Keep dirt and water out of the centre bore of a robot's cast aluminium wheel, and give the wheel a clean finish. The bore is 40 mm in diameter and opens in a round boss 52 mm across. Inside, the hub's end lies 17 mm below the boss's face. The tyre's side stands 19.5 mm beyond that face, and the cover should stay within it so that walls touch rubber first. It must hold through 3 g bumps, yet come off for service without damage to the wheel. Four per robot make 1,200 a year.

A cap that presses into the bore needs no screws. Its spigot is 6 mm long and 40.09 mm in diameter, knurled, so it grips the 40 mm bore and stays 11 mm clear of the hub. I hollow it to 35 mm, which leaves a wall of about 2.5 mm that can give a little as it goes in and saves weight.

The visible head is 46 mm across and stands 9 mm proud, well inside the tyre's side, with a 2 mm chamfer. It rests on the boss and sets the depth.

Two M3 threads, 26 mm apart, take a puller, so nobody has to prise against the wheel. They are drilled 2.5 mm through the 3 mm floor, and left open they would let water into the wheel's bore. So each is closed with an M3 x 3 set screw in medium threadlocker, flush with the face; for service these come out and the puller's screws go in. The knurl's grooves would also carry in what creeps under the head, so the cap is pressed in with a thin bead of non-setting sealant there. That closes the bore's outer end to water as well as dirt.

The cap is turned from 6061-T6, spigot first and face second, then drilled, tapped M3 and left bare.

The model, in build123d, which shows the M3 threads as their 2.5 mm drilled holes and leaves out the set screws:

```python
"""Hub cap."""

from build123d import *

CENTRE_BORE = 40
CAP_D, CAP_H, CAP_CHAMFER, CAP_HOLE, CAP_HOLE_PITCH = 46, 9, 2, 2.5, 26  # the holes are drilled for M3
CAP_SPIGOT, CAP_SPIGOT_D, CAP_BORE, CAP_FLOOR = 6, CENTRE_BORE + 0.09, 35, 3  # knurled, and pressed into the rim


def outline(corners, plane=Plane.XY):
    """A sketch of one polygon. A third number at a corner is its radius."""
    with BuildSketch(plane) as sketch:
        with BuildLine():
            Polyline(*[c[:2] for c in corners], close=True)
        make_face()
        for u, v, radius in (c for c in corners if len(c) == 3):
            fillet(sketch.vertices().sort_by_distance((u, v, 0))[0], radius)
    return sketch.sketch


def half_section(corners):
    """The sketch to revolve about z, from (radius, z) corners."""
    return outline(corners, Plane.XZ)


spigot = CAP_SPIGOT_D / 2
with BuildPart() as cap:
    revolve(half_section([(0, CAP_H), (CAP_D / 2 - CAP_CHAMFER, CAP_H), (CAP_D / 2, CAP_H - CAP_CHAMFER), (CAP_D / 2, 0), (spigot, 0), (spigot, 1 - CAP_SPIGOT),
                          (spigot - 0.5, -CAP_SPIGOT), (CAP_BORE / 2, -CAP_SPIGOT), (CAP_BORE / 2, CAP_H - CAP_FLOOR), (0, CAP_H - CAP_FLOOR)]), Axis.Z)
    with GridLocations(0, CAP_HOLE_PITCH, 1, 2):
        Hole(CAP_HOLE / 2)  # tapped M3 for the puller, and closed with set screws

result = cap.part
```
